A fan of 5 mm polypropylene carries 30 light tines behind a beach rover, and its middle is too limp. Design a stiffener for its upper face; one a year.

Measure backward from the lift pivot. The fan's solid web begins at 50 mm, where it is 351 mm wide, and its outer edges run back to 148 mm, where it is 474 mm wide. From those corners its rear edge runs in to 104 mm, 92 mm each side of the middle. The middle runs on solid under the weight to 184 mm, and from there 26 mm wide to the arc. A narrow arc ties the tines at 224 mm in the middle and 270 mm at the edges.

Brackets bolt down through fan and stiffener with M5 screws at 94 mm, 82 mm each side of the middle, and at 203 mm on the middle line, where a cord lifts with 20 N. A weight stands on the fan from 97 to 179 mm. Its two feet are 44 to 56 mm from the middle, with an arch 12 mm high between them. It all gets wet and salty, and added mass must be lifted.

I use the fan's own material, 5 mm polypropylene, because it can then be welded on with hot air and a filler rod. Where the two sheets act together the thickness doubles, and bending stiffness rises eightfold.

Material goes only where load runs. A 24 mm spine leads from the web to the lifting bolt and on to the arc. It passes under the weight's arch with 6 mm to spare. A cross rib 8 mm wide follows the arc and holds the tines in one surface. Solid pads lie under the two front brackets, and outboard of them a rim follows the web's edge round open panels, which saves mass.

Ahead of the weight's feet the pads stop at 92 mm, which leaves 5 mm. The piece is flat and laser-cut, with three 5.5 mm bolt holes.

The part in CadQuery (millimetres):

```python
"""Rake rib. The raised rim of the web, the spine and the cross rib; a moulded leaf rake has them in one with its fan."""

import cadquery as cq

BAR = 20
HALF = BAR / 2
ALONG = 19
M5 = 5.5
CARRIER_Y = 82
CARRIER_SIDE = 45
REAR_BAR_U = BAR + CARRIER_SIDE
TINES = 30
TINE_PITCH = 25.5
TINE_W = 8
RAKE_T = 5
FAN_APEX = -221
ROOT_U = 50
WEB_U = 104
WEB_EDGE_U = 148
KINK_U = 364
RIB_U = 224
RIB_EDGE_U = 270
RIB_W = 8
RIM_W = 7
PAD_U = 92
SPINE_W = 24
RAKE_BOLT_U, EYE_U = REAR_BAR_U + HALF + ALONG, 222
TINE_YS = [(k - (TINES - 1) / 2) * TINE_PITCH for k in range(TINES)]
FAN_Y = TINE_YS[-1]


def fan(u, y, out=0):
    """Where the tine that ends at y passes u; out is measured from its middle, toward +y."""
    return u, y * (u - FAN_APEX) / (KINK_U - FAN_APEX) + out


def both_sides(half):
    return half + [(u, -y) for u, y in reversed(half)]


def cross_rib():
    inner = fan(RIB_EDGE_U - RIB_W / 2, FAN_Y, TINE_W / 2)
    outer = fan(RIB_EDGE_U + RIB_W / 2, FAN_Y, TINE_W / 2)
    return (
        cq.Workplane("XY")
        .moveTo(*inner)
        .threePointArc((RIB_U - RIB_W / 2, 0), (inner[0], -inner[1]))
        .lineTo(outer[0], -outer[1])
        .threePointArc((RIB_U + RIB_W / 2, 0), outer)
        .close()
        .extrude(RAKE_T)
    )


WEB = [fan(ROOT_U, FAN_Y, TINE_W / 2), fan(WEB_EDGE_U, FAN_Y, TINE_W / 2), fan(WEB_U, 6.5 * TINE_PITCH)]
RAKE_BOLTS = [(RAKE_BOLT_U, -CARRIER_Y), (RAKE_BOLT_U, CARRIER_Y), (EYE_U - ALONG, 0)]

pad = CARRIER_Y + 14
panel = [
    (ROOT_U + RIM_W, pad),
    fan(ROOT_U + RIM_W, FAN_Y, TINE_W / 2 - RIM_W - 1),
    fan(WEB_EDGE_U - 3.6 * RIM_W, FAN_Y, TINE_W / 2 - RIM_W - 1),
    (WEB_U - RIM_W, pad),
]
panels = cq.Workplane("XY").polyline(panel).close().extrude(RAKE_T).mirror("XZ", union=True)
bolts = cq.Workplane("XY").pushPoints(RAKE_BOLTS).circle(M5 / 2).extrude(RAKE_T)

result = (
    cq.Workplane("XY")
    .polyline(both_sides(WEB + [
        (WEB_U, CARRIER_Y - 14),
        (PAD_U, CARRIER_Y - 20),
        (PAD_U, SPINE_W / 2),
        (RIB_U, SPINE_W / 2),
    ]))
    .close()
    .extrude(RAKE_T)
    .cut(panels)
    .union(cross_rib())
    .cut(bolts)
)
```
